A thigh cuff of a leg orthosis sits on an arm that reaches inward from the leg's frame and sets it to the patient's width. Distances are from the frame's middle plane, toward the patient.

- The frame holds the arm in a 20.2 mm square hole from −32 to 32 mm, with an M6 set screw from behind at 0. Its plates end at −40 mm.
- The cuff's clamp has the same square hole, is 28 mm long, and sets from 165 to 225 mm. An M6 knob from behind locks it.
- The clamp must not slide off when the knob is loose.
- The cuff pushes fore and aft with up to 950 N, and must not turn on the arm.
- The machine's middle comes as near as 260 mm; the other leg's arm lies beyond.
- 48 a year.

The square holes ask for 20 mm square bar, which keeps the cuff from turning without a key. It is sawn from aluminium 6061-T6 and needs only a groove, a seat and a tapped hole in its inner end.

With the cuff fully inward the arm stands out 225 − 32 = 193 mm. There 950 N gives 183 N m, and 20³ / 6 = 1,333 mm³ takes it at 137 MPa, half of the alloy's yield.

The bar runs from −40 mm, flush with the frame, to 239 mm, where the clamp's far end stands at its innermost setting. That leaves 21 mm to the machine's middle.

In the rear face runs a groove, 6.4 mm wide, 2 mm deep and 66 mm long. The knob's tip presses on its floor, so marks stay below the sliding face, and its ends stop the clamp at 165 and 225 mm as long as the tip is in it. A round seat of 6.2 mm takes the set screw and fixes the bar lengthwise.

Two turns of the knob lift its tip out of the groove, and the loose clamp would then slide off a plain inner end. So this end has an M6 thread, 13 mm deep, for a button screw M6 x 12 with a washer 28 mm wide and 2 mm thick, which the clamp's 20.2 mm hole can't pass. They go on after the clamp, the screw with thread locker. They stand out 5.3 mm and leave 15.7 mm to the machine's middle.

CAD program (CadQuery, mm):

```python
"""Thigh cuff rod."""

import cadquery as cq

PITCH = {3: 0.5, 4: 0.7, 5: 0.8, 6: 1, 8: 1.25, 10: 1.5, 12: 1.75, 16: 1.5}


def blind_thread(m, top, depth):
    """Tapped hole; the tap drill goes three pitches deeper and ends in its point."""
    core, deep = m - PITCH[m], depth + 3 * PITCH[m]
    return (
        cq.Workplane("XZ", origin=(0, 0, top))
        .polyline([
            (0, 0),
            (m / 2, 0),
            (m / 2, -depth),
            (core / 2, -depth),
            (core / 2, -deep),
            (0, -deep - 0.3 * core),
        ])
        .close()
        .revolve(360, (0, 0), (0, 1))
    )


PLATE = 8
OUTER = 32
CUFF_ROD = 20
CUFF_REACH = 60
ROD_GROOVE = (6.4, CUFF_REACH + 6.1, 2)
CLAMP_HALF = (14, 20)
THIGH_CUFF = (165, -9, 140)
ROD_SEAT = 6.2

start = -OUTER - PLATE
end = THIGH_CUFF[0] + CUFF_REACH + CLAMP_HALF[0]
middle = THIGH_CUFF[0] + CUFF_REACH / 2
seat = 0
(wide, long, deep), half = ROD_GROOVE, CUFF_ROD / 2

rod = cq.Workplane("XY", origin=(0, 0, start)).rect(CUFF_ROD, CUFF_ROD).extrude(end - start)
groove = cq.Workplane("YZ", origin=(half, 0, middle)).slot2D(long, wide, 90).extrude(-deep)
seat_hole = cq.Workplane("YZ", origin=(half, 0, seat)).circle(ROD_SEAT / 2).extrude(-deep)

result = (
    rod.cut(groove)
    .cut(seat_hole)
    .cut(blind_thread(6, end, 13))  # its screw and washer keep the loose clamp on
)
```
